An impeller is needed for the 60 mm fan of a CPU cooler, to push about 10 l/s through closely spaced fins at 8,400 rpm. It fits over a motor's rotor cup, 27.6 mm in diameter and 14 mm long, whose closed end faces the intake and has three 2.6 mm holes, 1.8 mm deep, on a 16 mm circle. Seen from the intake, the rotor turns anticlockwise. Measured from the fan's outlet face, the cup spans 7.5 to 21.5 mm, the frame's four struts end at 4.5 mm, and the intake face is at 25 mm. The frame's bore is 57 mm, and its motor seat is 31 mm across. Air enters at 35 °C. The yearly quantity is 50,000.

The hub is about 31 mm across, in line with the motor seat, and its end wall is 1.5 mm thick. Seven blades reach 55.6 mm, which leaves 0.7 mm to the bore. They rise 12 mm along the axis and are wider at the tip than at the root.

Seen along the axis, the blades don't overlap, so a two-part mould opens straight without slides. The parting line climbs along each blade. Glass-filled PBT is strong enough: at the tip's 24 m/s a thin ring would see only 1,530 x 24² = 0.9 MPa.

The hub's bore has draft and can't centre itself on the cup. Six ribs without draft do that, with 0.05 mm of crush each, and glue fills the space between them. Three 2.3 mm pegs enter the cup's holes and carry the torque if the glue lets go.

The part in FreeCAD (millimetres):

```python
"""Impeller; z = 0 is at the open end of the rotor's cup, 7.5 mm from the fan's outlet face, and z points to the intake."""

from math import radians, sin

import FreeCAD as App
import Part
from FreeCAD import Vector

WALL, DRAFT, BLEND_R = 1.5, 1, 0.8
HUB_D = 31
CUP_D = 27.6
CUP_H = 14
RIBS, RIB_R, RIB_L, RIB_CRUSH = 6, 0.6, 11, 0.05  # crush ribs centre the impeller on the rotor's cup
PEG_D = 2.3
PEG_H = 1.5
PEG_CIRCLE = 16
BLADES, BLADE_D, BLADE_T, BLADE_RISE, ROOT_CHORD, TIP_CHORD, CAMBER, SWEEP = 7, 55.6, 1.6, 12, 10, 20, 0.7, 2  # number and form of the blades

ORIGIN, Z = Vector(0, 0, 0), Vector(0, 0, 1)


def polar(shape, count):
    """Copies of a shape, evenly spaced about z."""
    return [shape.rotated(ORIGIN, Z, i * 360 / count) for i in range(count)]


def fillet_top(solid, radius):
    """Round the top edge of a cone."""
    z_mid = solid.BoundBox.Center.z
    return solid.makeFillet(radius, [e for e in solid.Edges if e.BoundBox.ZMin > z_mid])


def blade(start, end):
    """A cambered layer from root to tip, between two depths under a blade's front face; its edges have draft."""
    sections = []
    for r, chord, lead in ((HUB_D / 2 - 2.5, ROOT_CHORD, 0), (BLADE_D / 2 + 1, TIP_CHORD, SWEEP)):
        upper, lower = ([Vector(r, lead + k * (chord / 2 + depth * sin(radians(2 * DRAFT))), CUP_H - depth + (k - 1) * BLADE_RISE / 2 + CAMBER * (k == 0))
                         for k in (-1, 0, 1)] for depth in (start, end))
        sections.append(Part.Wire([
            Part.Arc(upper[0], upper[1], upper[2]).toShape(),
            Part.LineSegment(upper[2], lower[2]).toShape(),
            Part.Arc(lower[2], lower[1], lower[0]).toShape(),
            Part.LineSegment(lower[0], upper[0]).toShape(),
        ]))
    return Part.makeLoft(sections, True)


r, top = HUB_D / 2, CUP_H + WALL

impeller = fillet_top(Part.makeCone(r + 0.3, r, top), 1.5)
# Under the blades the hub's draft runs the other way
core = Part.makeCone(r - 0.3, r - 0.05, CUP_H)
envelope = Part.makeCylinder(BLADE_D / 2, top)
# Half a turn puts the seams of both in a gap between blades
core = core.rotated(ORIGIN, Z, 180)
envelope = envelope.rotated(ORIGIN, Z, 180)
impeller = (
    impeller.cut(polar(blade(BLADE_T / 2, top), BLADES))
    .fuse(core)
    .fuse(polar(blade(0, BLADE_T), BLADES))
    .common(envelope)
)

cup = fillet_top(Part.makeCone(CUP_D / 2 + 0.3, CUP_D / 2 + 0.12, CUP_H), BLEND_R)
rib = Part.makeCone(RIB_R / 4, RIB_R, 2).fuse(Part.makeCylinder(RIB_R, RIB_L - 2, Vector(0, 0, 2)))
ribs = polar(rib.translated(Vector(CUP_D / 2 - RIB_CRUSH + RIB_R, 0, CUP_H - RIB_L)), RIBS)
# pegs that the rotor drives
pegs = polar(Part.makeCylinder(PEG_D / 2, PEG_H, Vector(PEG_CIRCLE / 2, 0, CUP_H - PEG_H)), 3)

result = impeller.cut(cup).fuse(ribs + pegs).removeSplitter()
Part.show(result)
```
